A position switch is clamped anywhere round a small tower by a nut that slides in a T-slot. Design the nut. Two are used per product, 20,000 a year.

- The slot runs round the axis. Its opening is 3.5 mm wide; the resin lips on both sides have an inner radius of 10.3 mm. Inside, the slot is 9 mm wide, as it runs 2 mm beyond the opening on one side and 3.5 mm on the other, and its floor has a radius of 7 mm.
- An M2.5 screw comes in radially through the middle of the opening. Its tip reaches 7.5 mm from the axis, and it pulls with 300 N.
- The switch holder has two prongs, 2.4 mm wide along the axis, from 2.5 to 3.9 mm either side of the screw. They reach in to 8.4 mm from the axis and must keep nut and holder in line.
- A magnet sensor works within 10 mm, so the nut must not disturb it.
- The nut is put in before the slot is closed.

The sensor rules out ordinary steel, and an M2.5 thread under 3 mm long rules out resin. Stainless 304 is only weakly magnetic, even when cast, and holds the thread. The curved, forked shape is investment-cast; only the screw's hole is drilled and tapped.

The nut is a piece of a ring, from 7.5 to 10.3 mm radius, so its back lies flat under the lips wherever it stands. It is 7 mm wide, which leaves 0.25 mm to the slot's nearer side wall, and spans 60 degrees. With its corners rounded, that gives about 34 mm² under the two lips, or 300 / 34 = 9 MPa on the resin. Its 2.8 mm of thickness gives six turns of thread, and 0.5 mm stays free to the slot's floor.

Each end is forked by a slot 2.8 mm wide, which takes a prong with 0.2 mm of play on each side. The slots lie within the width of the opening, so they take nothing from the bearing faces. About 1 mm of metal is left between slot and thread.

CAD program (CadQuery, mm):

```python
"""Holding block. A curved nut that bears under both lips of the T-slot; its forked ends take the switch block's prongs."""

from math import cos, radians, sin
import cadquery as cq

EDGE = 0.3
TRACK_R = 10.3
NUT_T, NUT_W, NUT_ARC = 2.8, 7, 60  # holding block
KEY_W = 2.4
KEY_Y = (2.5, 3.9)
KEY_PLAY = 0.2
HOLDER_SCREW = 2.5


def polar(radius, angle):
    return radius * cos(radians(angle)), radius * sin(radians(angle))


def sector(radii, start, end):
    """Part of a ring between two angles."""
    middle = (start + end) / 2
    return (
        cq.Workplane("XY")
        .moveTo(*polar(radii[0], start))
        .lineTo(*polar(radii[1], start))
        .threePointArc(polar(radii[1], middle), polar(radii[1], end))
        .lineTo(*polar(radii[0], end))
        .threePointArc(polar(radii[0], middle), polar(radii[0], start))
        .close()
    )


nut = (
    sector((TRACK_R - NUT_T, TRACK_R), -NUT_ARC / 2, NUT_ARC / 2)
    .extrude(NUT_W / 2, both=True)
    .edges("|Z")
    .fillet(0.5)
)
forks = (
    cq.Workplane("YZ")
    .rarray(2 * (KEY_Y[0] - KEY_PLAY) + NUT_W, 1, 2, 1)
    .rect(NUT_W, KEY_W + 2 * KEY_PLAY)
    .extrude(TRACK_R)
    .edges("|X")
    .fillet(EDGE)
)
screw_hole = cq.Workplane("YZ").circle(HOLDER_SCREW / 2).extrude(2 * TRACK_R)

result = nut.cut(forks).cut(screw_hole)
```
